A small servo motor drives its gear train through this part. Heights are from the motor's mounting face, in mm.

- Shaft: 1.5 diameter, with a flat 0.6 from the axis; it ends at 2.2. The motor's nose stands 0.8 high round it.
- Mating gear: 43 teeth, module 0.3, 20°, shift −0.4, axis 7.8 away. It is 0.8 wide, nominally from 1.3 to 2.1, and floats 0.05 down and 0.15 up.
- Required ratio: 43:9.
- Fixed parts leave a room of 2.2 radius, up to a height of 2.4.
- Torque 8.6 mN m at stall, in both directions; 13,900 rpm when free.
- It must neither turn nor creep on the shaft.
- Greased, closed gear room.
- Quantity: 20,000 a year.

At stall, before any losses, the teeth carry 8.6/1.35 = 6.4 N. Over 0.75 mm of face at worst, with a form factor of 0.3, that is 6.4/(0.75 × 0.3 × 0.3) = 95 MPa. Brass carries this unhardened and cuts cleanly at this size, so I turn it from rod, broach the bore and hob the teeth.

The ratio and the 7.8 mm centres give 9 teeth of module 0.3. So few teeth would be badly undercut, so I shift them outward by +0.4, which matches the wheel's −0.4. The tips come to 3.54 mm diameter, inside the room.

It is 1.25 mm long, from 0.95 to 2.2. That clears the motor's nose by 0.15 mm and covers all but 0.05 mm of the wheel at the top of its float.

The bore has the shaft's flat, so the flat takes the torque and a 0.01 mm press only has to stop creep. Between bore and tooth root there is just 0.35 mm of brass, so I keep the press light. A 0.1 mm chamfer leads the shaft in.

The part in build123d (millimetres):

```python
"""Motor pinion. z = 0 is its lower end, 0.95 above the motor's mounting face."""

from functools import cache
from math import acos, cos, degrees, pi, radians, sin, tan
from typing import NamedTuple
from build123d import *

def polar(origin, radius, angle):
    return origin[0] + radius * cos(radians(angle)), origin[1] + radius * sin(radians(angle))


class Gear(NamedTuple):
    module: float
    teeth: int
    shift: float
    thinning: float  # its half of the mesh's backlash
    pressure_angle: float = 20

    @property
    def pitch_r(self):
        return self.module * self.teeth / 2

    @property
    def tip_r(self):
        return self.pitch_r + self.module * (1 + self.shift)

    @property
    def root_r(self):
        return self.pitch_r - self.module * (1.25 - self.shift)


SHIFT = 0.4
FAST_THINNING = 0.02
MOTOR_PINION = Gear(0.3, 9, SHIFT, FAST_THINNING)
BORE_CHAMFER = 0.1
MOTOR_SHAFT_D = 1.5
MOTOR_SHAFT_FLAT = 0.6
MOTOR_SHAFT_PRESS = 0.01
MOTOR_PINION_L = 1.25


def tooth_half_angle(gear, r, thinning=0.0):
    alpha = radians(gear.pressure_angle)
    beta = acos(min(gear.pitch_r * cos(alpha) / r, 1))
    thickness = gear.module * (pi / 2 + 2 * gear.shift * tan(alpha)) - gear.thinning - thinning
    return degrees(thickness / (2 * gear.pitch_r) + (tan(alpha) - alpha) - (tan(beta) - beta))


def teeth(gear, z=0.0, tip_r=None, under=0.0):
    """Involute teeth, the first on +X. tip_r: turned down to this; under: smaller all round by this."""
    root, tip = gear.root_r - under, (tip_r or gear.tip_r) - under
    foot = max(root, gear.pitch_r * cos(radians(gear.pressure_angle)))
    flank = [(r, tooth_half_angle(gear, r, 2 * under)) for r in (foot, (foot + tip) / 2, tip)]
    pitch, centre = 360 / gear.teeth, (0, 0)
    with BuildSketch(Plane.XY.offset(z)) as outline:
        with BuildLine() as tooth:
            for side in (-1, 1):
                ThreePointArc(*[polar(centre, r, side * a) for r, a in flank])
                if foot > root:
                    Line(polar(centre, root, side * flank[0][1]), polar(centre, foot, side * flank[0][1]))
            CenterArc(centre, tip, -flank[2][1], 2 * flank[2][1])
            CenterArc(centre, root, flank[0][1], pitch - 2 * flank[0][1])
            one = tooth.edges()
            add([edge.rotate(Axis.Z, k * pitch) for k in range(1, gear.teeth) for edge in one])
        make_face()
    return outline.sketch


def flatted_shaft(under=0.0, z=0.0):
    """The section of the motor's shaft end."""
    with BuildSketch(Plane.XY.offset(z)) as shaft:
        Circle(MOTOR_SHAFT_D / 2 - under)
        with Locations((MOTOR_SHAFT_FLAT - under, 0)):
            Rectangle(1, 2, align=(Align.MIN, Align.CENTER), mode=Mode.SUBTRACT)
    return shaft.sketch


@cache
def make_motor_pinion():
    with BuildPart() as part:
        extrude(teeth(MOTOR_PINION), MOTOR_PINION_L)
        with Locations(Plane.XY.rotated((180, 0, 0))):
            CounterSinkHole(0.5, MOTOR_SHAFT_D / 2 + BORE_CHAMFER, MOTOR_PINION_L, 90)
        extrude(flatted_shaft(MOTOR_SHAFT_PRESS / 2), MOTOR_PINION_L, mode=Mode.SUBTRACT)
    return part.part


result = make_motor_pinion()
```
